Seen from a chair, the underside of a serving robot's shelf shows its steel arm and screws. Hide them. Each robot has three such shelves, so 3,600 covers a year.

Datum: robot centre, z 0 on the shelf's rim, x forward, mm.

- Shelf skirt: 404 × 494 inside, corners 122, lower edge at z -16.
- A carrier plate under the shelf, 276 × 404 with corners 80, from x -156 to 120, has its underside at z -21, with 4.2 holes at x -110 and 80, y ±140. Screws through them reach the shelf.
- Arm: 64 wide, from x -30 to 160, its underside falling from z -36 to -46.
- It ends in a plate 108 wide at x 160 to 166, down to z -52.5.
- The upright begins at x 162 and is 140 wide; the shelf wraps round it.
- Dishes below need everything to stay above z -68.
- Steam, splashes, daily wiping. Someone may lift the shelf by it with 50 N.

Most of the shelf needs only a shallow cover; the arm needs depth. So the part is a flat belly at z -27 with a keel along the middle, and dishes below lose height only under the keel.

The keel is sized by the plate at the arm's end. Its 108 mm, about 1.4 mm of air on each side and 3 mm walls make 117 mm at that height. Its underside falls towards the upright and stays above z -60, clear of the dishes.

At this volume the double-curved shell is injection moulded, in PC-ABS for toughness against knocks and wiping. The keel's sides and the rim are sloped so that it leaves the tool.

The rim enters the skirt by 1.6 mm with 1 mm of gap. It tapers to lead itself in, and the skirt hides its edge. Four bosses meet the carrier at z -21. Their 8.4 mm bores sink the heads of the 3.5 mm screws, which hold cover, carrier and shelf together. A notch 141 mm wide clears the upright.

The carrier's two rear corners set how far out the flat belly reaches. If it ended 55 mm inside the shelf's outline, the slope between belly and rim would run 0.3 mm into them. It ends 50 mm inside, which leaves 3.4 mm sideways and 0.7 mm in height there.

The model, in build123d:

```python
"""Undercover."""

import math
from build123d import *

def grid(length, width, x=0, y=0):
    """The four corners of a hole pattern."""
    return [(x + i * length / 2, y + j * width / 2) for i in (-1, 1) for j in (-1, 1)]


SHELF_PLAN = (205, 250, 125, 7, 8)
WALL = 3
THIN_WALL = 2.7
DRAFT = 1
CLEAR = {2.2: 2.5, 2.9: 3.2, 3: 3.4, 3.5: 4.2, 4: 4.5, 5: 5.5, 6: 6.6}
UPRIGHT_BACK = 162
UPRIGHT_HALF = 70
SHELF_EDGE = 16
CARRIER_TOP, CARRIER_T, BELLY, KEEL_HALF, KEEL_DEPTH, UNDERCOVER_SEAT, UNDERCOVER_INSET = -16, 5, -27, 58, -59, 3, 4
SHELF_BOSSES = grid(190, 280, -15)


def sin(degrees):
    return math.sin(math.radians(degrees))


def cos(degrees):
    return math.cos(math.radians(degrees))


def tan(degrees):
    return math.tan(math.radians(degrees))


def rounded(*corners):
    """A polygon; a third number rounds that corner."""
    points = [Vector(c[0], c[1]) for c in corners]
    clockwise = sum(a.cross(b).Z for a, b in zip(points, points[1:] + points[:1])) < 0
    face = Face(Wire.make_polygon(points[::-1] if clockwise else points))
    for corner, point in zip(corners, points):
        if len(corner) == 3:
            face = face.fillet_2d(corner[2], [face.vertices().sort_by_distance(point)[0]])
    return face


def outline(plan, inset=0):
    """A plan of eight tangent arcs, set in evenly."""
    half_x, half_y, corner, bow_x, bow_y = plan
    cx, cy, r = half_x - corner - bow_x, half_y - corner - bow_y, corner - inset
    first, last = 2 * math.degrees(math.atan(bow_x / cy)), 90 - 2 * math.degrees(math.atan(bow_y / cx))
    a, m, b = [(cx + r * cos(t), cy + r * sin(t)) for t in (first, 45, last)]
    half = [(a[0], -a[1]), (half_x - inset, 0), a, m, b, (0, half_y - inset), (-b[0], b[1]), (-m[0], m[1])]
    points = half + [(-x, -y) for x, y in half] + half[:1]
    return Face(Wire([Edge.make_three_point_arc(*points[k : k + 3]) for k in range(0, 16, 2)]))


def tiers(plan, *rows):
    """A solid through rows (inset, height) of a plan; a third number blends that edge."""
    flank = [e for e in rounded((999, rows[0][1]), *rows, (999, rows[-1][1])).edges() if e.center().X < 300]
    ends = sorted((e @ t for e in flank for t in (0, 1)), key=lambda p: p.Y)
    faces = [Pos(0, 0, p.Y) * outline(plan, p.X) for p in (ends[0], ends[-1])]
    for arc in outline(plan).edges():
        inward = arc.arc_center - arc @ 0
        section = Plane(arc @ 0, inward, inward.cross(Vector(0, 0, 1)))
        faces += [Face.revolve(section * e, math.degrees(arc.length / arc.radius), Axis(arc.arc_center, (0, 0, 1))) for e in flank]
    return Solid(Shell(faces))


def block(x, y, z, mode=Mode.ADD):
    """A box between limits."""
    with Locations((min(x), min(y), min(z))):
        return Box(abs(x[1] - x[0]), abs(y[1] - y[0]), abs(z[1] - z[0]), align=Align.MIN, mode=mode)


def boss(d, tip, root, mode=Mode.ADD, draft=DRAFT):
    """A drafted boss or core pin, d across at its tip."""
    radii = (d / 2, d / 2 + abs(root - tip) * tan(draft))
    with Locations((0, 0, (tip + root) / 2)):
        return Cone(*(radii if tip < root else radii[::-1]), abs(root - tip), mode=mode)


def holes(d, points, plane=Plane.XY, depth=400):
    """Holes square to a plane, reaching depth to either side of it."""
    with Locations(*[plane.location * Pos(*p) for p in points]):
        Cylinder(d / 2, 2 * depth, mode=Mode.SUBTRACT)


def upright_notch(front):
    """Room for the upright, open as far as front."""
    block((UPRIGHT_BACK - 0.5, front), (-UPRIGHT_HALF - 0.5, UPRIGHT_HALF + 0.5), (-100, 400), Mode.SUBTRACT)


def undercover_body(depth=0, top=THIN_WALL - SHELF_EDGE):
    """The belly of a shelf with the keel that hides its arm."""
    with BuildPart() as body:
        with BuildSketch(Plane.XZ):
            add(rounded((-100, BELLY + 3 + depth), (-42, KEEL_DEPTH + 19 + depth, 60), (140, KEEL_DEPTH + 9 + depth, 30), (UPRIGHT_BACK + 6, KEEL_DEPTH - 3 + depth), (UPRIGHT_BACK + 6, top), (-100, top)))
        extrude(amount=70, both=True)
        with BuildSketch(Plane.YZ):
            add(rounded((depth - KEEL_HALF, -60), (KEEL_HALF - depth, -60), (KEEL_HALF + 3 - depth, 0), (depth - KEEL_HALF - 3, 0)))
        extrude(amount=200, both=True, mode=Mode.INTERSECT)
        edge = UNDERCOVER_INSET - 2 * depth  # 1 clear of the shelf's skirt, and tapered to lead in
        add(tiers(SHELF_PLAN, (50, BELLY + depth), (edge, depth - SHELF_EDGE), (edge + 0.8, top)))  # at 50 the slope clears the carrier's rear corners
    return body.part


seat = CARRIER_TOP - CARRIER_T
with BuildPart() as cover:
    add(undercover_body(top=WALL - SHELF_EDGE - 0.5))
    add(undercover_body(WALL, -5), mode=Mode.SUBTRACT)
    with Locations(*SHELF_BOSSES):
        boss(13, seat, BELLY + 1)
        boss(8.4, seat - UNDERCOVER_SEAT, BELLY - 1, Mode.SUBTRACT)
    holes(CLEAR[3.5], SHELF_BOSSES)
    upright_notch(300)

result = cover.part
```
